Where a drone's hollow arm folds, a 15 mm sleeved bundle of leads crosses from one half of the joint to the other and is dragged over the mouth's edge each time the arm swings through 125°. This part lines one such mouth so that the leads don't chafe. The mouth is a round metal bore of 62.2 mm, left as extruded. The bundle's centre runs 18 mm off the bore's axis. In one of the two halves a side hole for another lead begins 9 mm in from the face, and the inner lip of its rubber grommet 8.3 mm in; it must stay open. Nothing may stand proud of the face, as the two halves close flat on each other. Expect dust and water; 1,600 pieces a year.

The leads need a smooth, round edge, and 1,600 small rings a year pay for a simple mould, so this is an injection-moulded ring of PA6.

It is 61 mm outside and 8 mm long. Set 0.2 mm below the face, it ends 8.2 mm in, just before the side hole's grommet. The wall is 3.5 mm, enough for a 3 mm radius on both inner edges. Either end can therefore face the joint, and one ring serves both halves.

The outside is 1.2 mm under the bore's 62.2 mm, as neither keeps its size. An extruded bore of this size can stray by about 0.5 mm, down to 61.7 mm, so a 62 mm ring would be 0.3 mm too large for the smallest even when dry. PA6 grows by about 0.6 % in moist air, which is 0.4 mm here, and a moulded ring strays by about 0.2 mm. That leaves from 0.05 mm all round, with a large, moist ring in the smallest bore, to 0.95 mm, with a small, dry one in the largest, for a gap-filling adhesive.

The opening is 54 mm. The bundle reaches 18 + 7.5 = 25.5 mm from the axis, inside the ring's 27 mm, and inside the 26 mm that is left where a ring is glued hard against one side of the largest bore.

The mould parts at the ring's waist. From there both the outer and the inner wall have about 1° of draft toward each end.

CAD program (build123d, mm):

```python
"""Cable guard. Lines the mouth of a hinge half, so that the leads slide over round nylon."""

from build123d import *

RAW_BORE = 62.2
GUARD_L = 8
GUARD_WALL = 3.5
GUARD_EDGE = 3  # radius of both inner edges
GUARD_GAP = 0.6  # all round, for adhesive: the extruded bore strays by 0.5 across, and moist PA6 grows by 0.4


def outline(points, radius=0):
    """A face through these points, given either way round."""
    points = [Vector(p) for p in points]
    turn = sum(a.cross(b).Z for a, b in zip(points, points[1:] + points[:1]))
    with BuildSketch() as sketch:
        Polygon(*(points if turn > 0 else points[::-1]), align=None)
        if radius:
            fillet(sketch.vertices(), radius)
    return sketch.face()


r, draft = RAW_BORE / 2 - GUARD_GAP, 0.07
with BuildPart() as guard:
    with BuildSketch(Plane.XZ) as section:
        add(outline([(r, -GUARD_L / 2), (r - draft, 0), (r - GUARD_WALL + draft, 0), (r - GUARD_WALL, -GUARD_L / 2), (r - GUARD_WALL + draft, -GUARD_L), (r - draft, -GUARD_L)]))
        fillet(section.vertices().group_by(Axis.X)[1], GUARD_EDGE)
    revolve(axis=Axis.Z)

result = guard.part
```
